Four powered fingers of a prosthetic hand need one common mount in the palm, 200 a year. From one datum (x forward, y to the thumb side, z up), the fingers' flat backs are 12.8 mm wide, centred at y = 31.5, 10.5, -10.5 and -31.5. They seat at x = -15, -12, -16 and -21, over 9 mm of height from z = -24, -18, -18 and -24. One M4 cap screw of class 12.9 draws each back, 4.3 mm above the seat's foot, and a 1.5 mm ledge on each finger hooks under the seat. The mount lies on a bed at z = -24, in front of a rib at x = -29.5, and is held from below by three M4 screws at x = -25, y = 0 and ±22.6. Motor leads pass at y = ±3.3, z = -12, and finger covers sweep down to z = -9.8 behind the middle two and to z = -15.8 behind the outer two. One open finger puts 7.6 N m on its seat when its load lifts it, and 6.1 N m the other way when it is pushed on its back; four hooked ones pull 980 N forward, 35 mm below the datum.

The seats step in x and z, and their places relative to each other set the hand's shape, so I mill all four in one piece of 7075-T6 and anodise it.

Behind each seat the bar is 5 mm thick, which lets an M4 x 12 reach 7 mm into the finger. Drawn to 6 kN, the screw keeps a full 12.8 x 9 mm seat shut to about 11.4 N m when the finger is lifted, against the 7.6 asked, and to about 8.8 N m when it is pushed down, against 6.1. Lifting opens the seat at its foot, so it helps that the screw sits 0.2 mm below the seat's middle.

The outer fingers' ledges hook under the bar's own underside. Under the middle two, the bar is cut away up to z = -18 to make the same edge.

Three bosses run back to the rib and hold the M4 threads for the palm screws. They stand between the finger screws, so a key reaches every head. Behind the middle seats the top is 1.5 mm lower, at z = -10.5, clear of the covers. Behind the outer seats it is 1.5 mm lower too, at z = -16.5: level with the seats, at z = -15, the bosses would rub by 0.25 mm on the covers of fully open fingers, which reach z = -15.25 there. That leaves 7.5 mm of height for the outer two M4 threads. A notch 13.6 mm wide, down to z = -14.5, passes the leads. It takes a corner off the middle two seats, which may begin to open below 7.6 N m and are to be tested.

The part in OpenSCAD (millimetres):

```openscad
// Knuckle bar.

$fn = 96;
eps = 0.01;

PITCH = 21;
ARCH_LOW = -4.5;
ARCH_HIGH = 1.5;
KNUCKLE = [
    [-4, 1.5 * PITCH, ARCH_LOW],    // index
    [-1, PITCH / 2, ARCH_HIGH],     // middle
    [-5, -PITCH / 2, ARCH_HIGH],    // ring
    [-10, -1.5 * PITCH, ARCH_LOW],  // little
];
HALF = 6.4;
CORNER_R = 1.6;
BACK = -11;
SCREW_Z = -15.2;
SEAT_TOP = -10.5;
SEAT_FOOT = -19.5;
LEDGE = 1.5;
SCREW_HOLE = 4.3;
BAR_T = 5;
BAR_BACK = -29.5;
BAR_BOSSES = [[26.3, 15.7], [5, -5], [-15.7, -26.3]];
WIRE_NOTCH = [6.8, -14.5];
BAR_FOOT = ARCH_LOW + SEAT_FOOT;
BOSS_DROP = 1.5;  // behind each seat the top is so much lower, clear of the covers
BAR_SCREWS = [for (y = [-22.6, 0, 22.6]) [-25, y]];

top = ARCH_HIGH + SEAT_TOP;
step = PITCH - 0.5;

// A box between those faces.
module block(x0, x1, y0, y1, z0, z1) {
    translate([min(x0, x1), min(y0, y1), min(z0, z1)])
        cube([abs(x1 - x0), abs(y1 - y0), abs(z1 - z0)]);
}

function xy(c) = [c[0], c[1]];
function way(from, to) = (xy(to) - xy(from)) / norm(xy(to) - xy(from));

// The arc that rounds a square corner c between its neighbours.
function arc(before, c, after) =
    let (a = way(c, before), b = way(c, after), n = $fn / 4)
    [for (i = [0:n])
        let (t = 90 * i / n)
        xy(c) + c[2] * (a * (1 - sin(t)) + b * (1 - cos(t)))];

// A face through square corners [u, v] or [u, v, radius].
module outline(corners) {
    n = len(corners);
    polygon([
        for (i = [0:n - 1])
            each len(corners[i]) > 2
                ? arc(corners[(i + n - 1) % n], corners[i], corners[(i + 1) % n])
                : [corners[i]]
    ]);
}

module oblong(u0, u1, v0, v1, r) {
    outline([[u0, v0, r], [u1, v0, r], [u1, v1, r], [u0, v1, r]]);
}

// The knuckle bar from above: a seat for each finger in front, three bosses behind.
module bar_plan() {
    seats = [for (k = KNUCKLE) [BACK + k[0], k[1]]];
    front = [
        for (i = [3:-1:1])
            let (x0 = seats[i][0], y0 = seats[i][1],
                 x1 = seats[i - 1][0], y1 = seats[i - 1][1])
            each x1 > x0
                ? [[x0, y1 - HALF - 2, CORNER_R], [x1, y1 - HALF - 2]]
                : [[x0, y0 + HALF + 2], [x1, y0 + HALF + 2, CORNER_R]]
    ];
    back = [
        for (i = [0:2])
            let (start = BAR_BOSSES[i][0], end = BAR_BOSSES[i][1])
            each [
                [seats[i][0] - BAR_T, start, CORNER_R],
                [BAR_BACK, start],
                [BAR_BACK, end],
                [seats[i + 1][0] - BAR_T, end, CORNER_R]
            ]
    ];
    index = seats[0];
    little = seats[3];
    outline(concat(
        [[little[0], little[1] - HALF]],
        front,
        [[index[0], index[1] + HALF], [index[0] - BAR_T, index[1] + HALF]],
        back,
        [[little[0] - BAR_T, little[1] - HALF]]
    ));
}

difference() {
    translate([0, 0, BAR_FOOT])
        linear_extrude(height = top - BAR_FOOT)
            bar_plan();

    for (s = [-1, 1])
        block(BAR_BACK - eps, 0, s * step, s * 50, ARCH_LOW + SEAT_TOP, top + eps);

    block(BAR_BACK - eps, 0, -WIRE_NOTCH[0], WIRE_NOTCH[0], WIRE_NOTCH[1], top + eps);

    for (k = KNUCKLE) {
        x = k[0];
        y = k[1];
        z = k[2];
        translate([BAR_BACK - eps, y, z + SCREW_Z])
            rotate([0, 90, 0])
                cylinder(d = SCREW_HOLE, h = -BAR_BACK + eps);
        block(BAR_BACK - eps, x + BACK - BAR_T,
              y - PITCH / 2 - 0.5, y + PITCH / 2 + 0.5,
              z + SEAT_TOP - BOSS_DROP, top + eps);
        if (z > ARCH_LOW)
            // the finger's ledge hooks under this edge
            translate([0, 0, BAR_FOOT - eps])
                linear_extrude(height = z + SEAT_FOOT - BAR_FOOT + eps)
                    oblong(x + BACK - LEDGE - 0.2, 9, y - HALF - 2.2, y + HALF + 2.2, CORNER_R);
    }

    for (p = BAR_SCREWS)
        translate([p[0], p[1], BAR_FOOT - eps])
            cylinder(d = 4, h = top - BAR_FOOT + 2 * eps);
}
```
